This is the rod between a drone transmitter's thumb tip and the plastic hub that it swings, 1,200 a year. Heights are from the swing axis: the acetal hub has a 3.91 mm hole from 1 to 9 mm; the rod then passes a slot 4.4 mm wide; the tip, 9 mm across and 15 mm long, sits with its underside at 30 mm and has an M3 thread 8 mm deep. The stick swings 27° each way and meets its lowest stop, the housing, at 16.5 mm, where a rough thumb may still push sideways with 10 N at the tip's top.

Hub and slot between them settle the diameter. At 4 mm the rod is 0.09 mm larger than the hub's hole, a firm press in acetal over 8 mm, and it has 0.2 mm of play on each side in the slot. A 0.4 mm chamfer leads it in.

At 30 mm the rod steps down to an M3 thread, and the tip screws down hard on this shoulder. A neck 2.3 mm across and 1 mm long gives the threading tool its run-out. The thread ends at 37 mm, 1 mm short of the tip's threaded depth, so the shoulder always seats first.

The neck is the weakest section. If the shoulder gave no help, 10 N × 15 mm would stress it to 126 MPa. Against the stop the full rod sees 45 MPa. Stainless 303 carries both, cuts freely on a bar lathe and needs no plating under sweaty fingers.

CAD program (FreeCAD, mm):

```python
"""Stick."""

import FreeCAD as App
import Part
from FreeCAD import Vector

STICK_D = 4
STICK_SHOULDER = 30
STICK_THREAD = 7
STICK_ROOT = 1
STICK_NECK = 2.3


def spin(profile):
    """Revolves a profile of (radius, z) about z."""
    points = [Vector(x, 0, z) for x, z in profile]
    face = Part.Face(Part.makePolygon(points + points[:1]))
    return face.revolve(Vector(0, 0, 0), Vector(0, 0, 1), 360)


r, top = STICK_D / 2, STICK_SHOULDER + STICK_THREAD
stick = spin([(0, STICK_ROOT), (r - 0.4, STICK_ROOT), (r, STICK_ROOT + 0.4), (r, STICK_SHOULDER), (STICK_NECK / 2, STICK_SHOULDER),
    (STICK_NECK / 2, STICK_SHOULDER + 1), (1.5, STICK_SHOULDER + 1), (1.5, top - 0.4), (1.1, top), (0, top)])

result = stick
Part.show(result)
```
